- Seats a 6.6 kg battery in the hull of a tracked vehicle. The battery is 166 long, 196 wide and 170 high.
- Datum: the battery's centre in plan and the top of the cross members.
- Two cross members carry the tray. They have M5 threads 55 ahead of and behind the centre, 116 to each side.
- Two hold-down straps, 25 wide, cross the battery above these threads. Their feet rest on the tray out to 128 each side and share the threads.
- An equipment plate begins 98 behind the centre.
- Landings of 3 g in any direction: 194 N.
- Dry, closed hull. 20 a year.

The straps hold the battery down and sideways, so the tray only has to carry it and stop it sliding fore and aft. One 3 mm 5052 blank with two bends does that without welding.

The lips are 22 high and stand 3 mm clear of the battery at each end, which keeps its lower edges out of the 3 mm bend radii. With the whole 194 N at a lip's top edge, the bend sees about 194 × 19 / 384 = 10 MPa.

The tray is 256 across, so the strap feet lie fully on it, and four 5.5 holes let one screw hold both strap and tray. It is 178 long over the lips, which leaves 9 mm to the equipment plate.

The model, in build123d:

```python
"""Battery tray."""

from build123d import *

LEFT, RIGHT = SIDES = (-1, 1)
CLEAR = {3: 3.4, 4: 4.5, 5: 5.5, 6: 6.6, 8: 9, 10: 11}  # clearance holes
MEMBER_HOLE_Y = 116
TRAY_MEMBERS = (-125, -15)
BATTERY = (166, 196, 170)
BATTERY_X = -70
THIN, THIN_R = 3, 3  # brackets and trays: thickness, inside radius
TRAY_HALF = 128
TRAY_LIP = 22


def bent_section(plane, thickness, radius, *points):
    """The section of a bent sheet, from the corners of its middle line."""
    with BuildSketch(plane) as section:
        with BuildLine():
            FilletPolyline(*points, radius=radius + thickness / 2)
        trace(line_width=thickness)
    return section.sketch


TRAY_SCREWS = [(x, s * MEMBER_HOLE_Y) for x in TRAY_MEMBERS for s in SIDES]

half = BATTERY[0] / 2 + THIN_R + THIN / 2
with BuildPart() as tray:
    extrude(bent_section(Plane.XZ, THIN, THIN_R, (-half, TRAY_LIP), (-half, THIN / 2), (half, THIN / 2), (half, TRAY_LIP)), TRAY_HALF, both=True)
    with Locations(*[(x - BATTERY_X, y) for x, y in TRAY_SCREWS]):
        Hole(CLEAR[5] / 2)

result = tray.part
```
